The part closes the bottom of a sheet steel casing round a hot oil tank, and joins its four walls to the feet.

Datum: the centre of the floor's underside; y points to the back.

- The walls' outer faces are 706 apart across and 711 from front to back. Their lower edges are 3 above the datum.
- Corner posts, 2 thick with 45 legs, wrap round the walls' corners. Their outer faces are 710 apart across and 715 from front to back.
- Four feet support it from below, close to the front and back edges, at x = ±281. Each carries 550 N.
- A drain pipe of 22 diameter passes at y = 232.5. It must be steadied when its valve is worked.
- An 18 mm overflow pipe passes freely at y = −177.5.
- Runners for a 50 N pan hang underneath.
- 40 a year, coated after welding.

A shallow tray does the job: 1.5 mm DC01, cut by laser, with a 28 mm rim folded up on each side. The rims stand outside the walls and lie flat against them, which gives room for spot welds. The feet sit near the edges, so their load passes into rim and wall and hardly bends the flat sheet.

The rims stop where the posts' legs begin. At the corners the flat sheet ends 1.5 inside the posts, so nothing has to be notched round them.

The drain hole is 23.5, only 0.75 clear of the pipe all round, so the floor backs the pipe when someone turns the valve. The overflow's hole is 30, which leaves 6 all round.

The part in CadQuery (millimetres):

```python
"""Casing floor. Its rims lie between the posts, against the panels."""

import math
import cadquery as cq

SHEET = 1.5
STOUT = 2
CASE_W = 710
CASE_FRONT = -410
CASE_BACK = 305
CASE_Y = (CASE_FRONT + CASE_BACK) / 2
POST_LEG = 45
FLOOR_RIM = 28
PANEL_X, PANEL_FRONT, PANEL_BACK = CASE_W / 2 - STOUT, CASE_FRONT + STOUT, CASE_BACK - STOUT  # their outer faces
DRAIN_Y = 180
DRAIN_PASS = 30
DRAIN_STEADY = 23.5  # the casing's floor backs the pipe when the valve is worked
OVERFLOW_Y = -230
BEND_RADIUS = SHEET

back = BEND_RADIUS + SHEET  # from the sharp outer corner of a bend to where the bend begins
w, d = PANEL_X + SHEET, (PANEL_BACK - PANEL_FRONT) / 2 + SHEET


def rim(plane, edge, length):
    """A bend and its upright flange, with the flange's outer face at `edge`."""
    x, diagonal = edge - back, math.sqrt(0.5)
    return (
        cq.Workplane(plane)
        .moveTo(x, 0)
        .threePointArc((x + back * diagonal, back - back * diagonal), (edge, back))
        .lineTo(edge, FLOOR_RIM)
        .lineTo(edge - SHEET, FLOOR_RIM)
        .lineTo(edge - SHEET, back)
        .threePointArc((x + BEND_RADIUS * diagonal, back - BEND_RADIUS * diagonal), (x, SHEET))
        .close()
        .extrude(length / 2, both=True)
    )


floor = (
    cq.Workplane("XY")
    .box(2 * (w - back), 2 * (d - back), SHEET, centered=(True, True, False))
    .moveTo(0, DRAIN_Y - CASE_Y)
    .circle(DRAIN_STEADY / 2)
    .cutBlind(SHEET)
    .moveTo(0, OVERFLOW_Y - CASE_Y)
    .circle(DRAIN_PASS / 2)
    .cutBlind(SHEET)
)

side_rim = rim("XZ", w, 2 * (d - POST_LEG))
end_rim = rim("YZ", d, 2 * (w - POST_LEG))

result = (
    floor
    .union(end_rim)
    .union(end_rim.mirror("XZ"))
    .union(side_rim)
    .union(side_rim.mirror("YZ"))
)
```
